- Moves a mower's cutting unit up and down on a rotating screw, which is stainless steel, M8 × 1.25.
- Its seat (z = 0) is the tops of two plastic posts, 6 mm across, which stand on an arm. The arm has a 12.3 mm hole round the screw, from z -6.5 to -10.
- The posts stand 9.5 mm to each side of the screw's axis and have pilot holes for 2.9 mm screws.
- Bearing sleeves beside the seat leave 42 mm of room across.
- Force: 200 N at most, up or down, at 2 mm/s. The unit's weight hangs on this part all season.
- Must not turn, and must stay square to the screw.
- Sealed space, greased once. 20,000 a year.

Brass runs well on a stainless screw and does not gall, and C360 turns and taps cleanly. Flange, body and thread are cut in one chucking, so the flange sits square to the thread.

The thread is 12 mm long, about 9.6 turns. At 200 N its flanks see roughly 200 / 147 = 1.4 MPa, which is low enough for grease to last.

A 12 mm body reaches 9 mm down, into the arm's hole, with 0.3 mm to spare. The flange is 26 mm across and 3 mm thick. Two 3.2 mm holes sit midway between body and edge, with 1.9 mm of metal on both sides.

When the unit is pushed down, the flange bears on the two posts. When it is lifted, the load hangs on the two screws, 100 N each at worst. They also stop the nut from turning.

CAD program (FreeCAD, mm):

```python
"""Lead nut."""

import FreeCAD as App
import Part
from FreeCAD import Vector

SIDES = (-1, 1)


def both(points):
    """Each point and its twin across the middle plane."""
    return [(p[0], s * p[1], *p[2:]) for p in points for s in SIDES]


CLEAR_S = 3.2
NUT_SCREWS = both([(0, 9.5)])
LEAD_NUT = dict(flange=26, thick=3, body=12, length=12)

n = LEAD_NUT
bottom = n["thick"] - n["length"]

body = Part.makeCylinder(n["body"] / 2, -bottom, Vector(0, 0, bottom))
rim = [e for e in body.Edges if abs(e.CenterOfMass.z - bottom) < 1e-4]
body = body.makeChamfer(0.5, rim)

flange = Part.makeCylinder(n["flange"] / 2, n["thick"])
bore = Part.makeCylinder(4, n["length"] + 2, Vector(0, 0, bottom - 1))
screws = [Part.makeCylinder(CLEAR_S / 2, 10, Vector(x, y, -5)) for x, y in NUT_SCREWS]

result = flange.fuse(body).cut([bore, *screws]).removeSplitter()
Part.show(result)
```
